I need the plate that spreads etch gas over a 200 mm wafer, up to 300 sccm and even to 5%. It hangs under a flat aluminium lid face. Take the centre of that face as datum: the gas arrives there through a 6 mm hole.

Eight vented M4 × 12 cap screws hold the plate from below, on a 224 mm circle, the first at 22.5°, in threaded inserts 8 mm long that start 0.3 mm inside the lid. A shield ring screws on the plate's rim, M240 × 1.5, and bears on its lower face between 233 and 238 mm diameter. No gas may slip out between plate and lid. RF current returns through the plate into the lid.

The lower face sees CF4, CHF3, O2 and argon plasma and about 150 W. The plate may reach 11 mm below the datum. It comes off at every wet clean. We need 200 a year.

Even flow means that the holes, and not the way to them, must hold the gas back. A space 200 mm wide and 4 mm deep feeds 126 holes of 0.8 mm on six rings, out to a radius of 96 mm. At the first ring the space offers 402 mm² to the flow, against 63 mm² for all the holes. There is no hole in the middle, so the incoming jet strikes metal and spreads.

The plate is 9 mm thick, which leaves a 5 mm floor: short enough to drill at 6.3 diameters, and thick enough to carry 150 W outward with about 14 K from centre to edge. Screw heads sink into bores 4.5 mm deep. A groove on a 206 mm land holds a slightly stretched O-ring, so it doesn't drop off during fitting.

It is turned and threaded from 6061-T6, then drilled on the mill. Hard anodising resists the plasma; the top face and screw seats are masked to carry the current. The rim's thread is coated too: a coat of 0.05 mm, half of it growth, adds 0.1 mm to the pitch diameter, and on a thread cut to full size the shield ring would bind. So before anodising, the thread is cut 0.25 mm under size in diameter, crests and roots too, which makes the rim 239.75 mm. Its lead-ins are 0.875 mm, so the lower face still reaches the 238 mm diameter to which the ring bears.

The model, in CadQuery:

```python
"""Gas plate, with z up from the centre of its lower face; the brief's datum, on the lid, is at z = 9."""

import cadquery as cq

SCREW_CLEAR = 4.5
GROOVE_W = 3.6
GROOVE_DEPTH = 2
PLATE_LAND_D = 206  # stretches the AS568-171 ring by 1.5%, which keeps it on the gas plate
PLATE_D = 240
COAT_ROOM = 0.25  # for the hard anodising, the rim's thread is cut so much under size, crests and roots too
PLATE_T = 9
THREAD_LEAD = 0.875  # leaves the lower face 238 wide, as the shield ring's seat
BOLT_CIRCLE, BOLTS, BOLT_START, HEAD_BORE, HEAD_DEPTH = 224, 8, 22.5, 8, 4.5
PLENUM_D, PLENUM_DEPTH, PLENUM_EDGE = 200, 4, 0.5
JET_D, JET_PITCH, JET_RINGS = 0.8, 16, 6

plate = (
    cq.Workplane("XY")
    .circle((PLATE_D - COAT_ROOM) / 2)
    .extrude(PLATE_T)
    .edges("%CIRCLE")
    .chamfer(THREAD_LEAD)
    # the feed strikes the plenum's blank middle and spreads
    .faces(">Z")
    .workplane(origin=(0, 0, 0))
    .circle(PLENUM_D / 2)
    .cutBlind(-PLENUM_DEPTH)
    .faces(">Z")
    .edges(cq.selectors.RadiusNthSelector(0))
    .chamfer(PLENUM_EDGE)
    .faces(">Z")
    .workplane(origin=(0, 0, 0))
    .circle(PLATE_LAND_D / 2 + GROOVE_W)
    .circle(PLATE_LAND_D / 2)
    .cutBlind(-GROOVE_DEPTH)
    .faces("<Z")
    .workplane(origin=(0, 0, 0))
    .polarArray(BOLT_CIRCLE / 2, BOLT_START, 360, BOLTS)
    .cboreHole(SCREW_CLEAR, HEAD_BORE, HEAD_DEPTH)
)
for ring in range(1, JET_RINGS + 1):
    plate = (
        plate.faces("<Z")
        .workplane(origin=(0, 0, 0))
        .polarArray(ring * JET_PITCH, 0, 360, 6 * ring)
        .hole(JET_D)
    )

result = plate
```
